- Job: first driver in the gear train of a micro servo, fixed on the motor's shaft.
- Datum: underside of the wheel it drives, z up, mm.
- Wheel: 55 teeth, module 0.175, 20°, tip Ø9.6, z 0 to 0.7, axis 5.7 away. Reduction 5 to 1, dry backlash 0.045.
- Shaft: Ø1, end at z 1.25, with a 1 mm long knurl of Ø1.08 near its end. Axial play is under 0.25.
- Below: the motor's bush ends at z −0.65; the motor goes in through a Ø3.02 hole with the pinion already on.
- Above: another wheel passes over it at z 2.15.
- Load: 1 mN m at stall; 20,000 rpm running free.
- Air from dry to damp; greased.
- 500,000 a year.

Five to one against 55 teeth means 11 teeth. So few would be undercut and thin at the root, so I shift the profile by 0.55 module. The tip is 2.42 mm across, which passes the 3.02 mm hole.

Nylon, injection moulded, fills these fine teeth. The load is small: 1 mN m at 0.95 mm is about 1 N. About 0.33 mm of rim remains between root and bore.

The bore is 0.98 mm and blind. The pinion is pressed on until the shaft meets the closed end, which sets its height without a gauge, and the knurl bites into the bore. That 0.6 mm end also takes the gate, where the mark touches nothing.

At 2.1 mm long it spans z −0.25 to 1.85. The wheel's full face therefore stays covered through the shaft's end play, and 0.3 mm remains under the wheel above.

CAD program (CadQuery, mm):

```python
"""Motor pinion. The origin is in the closed end, which carries the gate mark and lies uppermost."""

import math
import cadquery as cq

SHAFT_GAP = 5.8
MOTOR_GAP = 5.7
PRESSURE_ANGLE = 20
STAGES = [
    (0.175, MOTOR_GAP, 0.045, 11, 0.55, 2.42, 55, 9.1, 9.6, 0.7),  # motor to first gear, dry as moulded, with room for nylon to swell
    (0.18, SHAFT_GAP, 0.02, 12, 0.35, 2.58, 52, 9.14, 9.68, 0.9),  # first to second gear
    (0.25, SHAFT_GAP, 0.025, 10, 0.45, 3.12, 36, 8.66, 9.4, 1.8),  # second to third gear
    (0.3, SHAFT_GAP, 0.03, 10, 0.3, 3.74, 28, 8.05, 9.03, 3.4),  # third gear to output
]
MODULE, CENTRES, BACKLASH, PINION_TEETH, SHIFT, PINION_D, WHEEL_TEETH, FORM_D, WHEEL_D, FACE = zip(*STAGES)
LEAD_IN = 0.15
PRESS = 0.02
PINION_LENGTH = 2.1
PINION_END = 0.6
MOTOR_SHAFT_D = 1


def polar(radius, degrees):
    return radius * math.cos(math.radians(degrees)), radius * math.sin(math.radians(degrees))


def involute(angle):
    return math.tan(angle) - angle


def base_radius(stage, teeth):
    return MODULE[stage] * teeth / 2 * math.cos(math.radians(PRESSURE_ANGLE))


def gear_outline(stage, teeth, shift, form_r, tip_r):
    """Involute flanks from the form circle to the tip, joined by tangent arcs; the first tooth points along +x."""
    pressure, base_r, step = math.radians(PRESSURE_ANGLE), base_radius(stage, teeth), 2 * math.pi / teeth
    half_tooth = (math.pi / 2 + 2 * shift * math.tan(pressure) - BACKLASH[stage] / 2 / MODULE[stage]) / teeth + involute(pressure)
    foot, tip = (math.acos(base_r / radius) for radius in (form_r, tip_r))
    flank = [(base_r / math.cos(a), half_tooth - involute(a)) for a in (foot + (tip - foot) * k / 7 for k in range(8))]
    centre = foot + step / 2 - flank[0][1]
    root_r = base_r * (1 / math.cos(centre) - math.tan(centre) + math.tan(foot))

    def point(radius, angle):
        return polar(radius, math.degrees(angle))

    outline = cq.Workplane("XY").moveTo(*point(form_r, -flank[0][1]))
    for middle in (k * step for k in range(teeth)):
        rising = [point(r, middle - half) for r, half in flank]
        falling = [point(r, middle + half) for r, half in reversed(flank)]
        outline = (
            outline.spline(rising[1:], includeCurrent=True)
            .threePointArc(point(tip_r, middle), falling[0])
            .spline(falling[1:], includeCurrent=True)
            .threePointArc(point(root_r, middle + step / 2), point(form_r, middle + step - flank[0][1]))
        )
    return outline.close()


def pinion_outline(stage):
    """A pinion's flanks reach down to its base circle."""
    teeth = PINION_TEETH[stage]
    return gear_outline(stage, teeth, SHIFT[stage], base_radius(stage, teeth), PINION_D[stage] / 2)


bore = MOTOR_SHAFT_D - PRESS
shaft_hole = (
    cq.Workplane("XZ")
    .polyline([
        (0, PINION_END),
        (bore / 2, PINION_END),
        (bore / 2, PINION_LENGTH - LEAD_IN),
        (MOTOR_SHAFT_D / 2 + LEAD_IN / 3, PINION_LENGTH),
        (0, PINION_LENGTH),
    ])
    .close()
    .revolve(360, (0, 0, 0), (0, 1, 0))
)

result = pinion_outline(0).extrude(PINION_LENGTH).cut(shaft_hole)
```
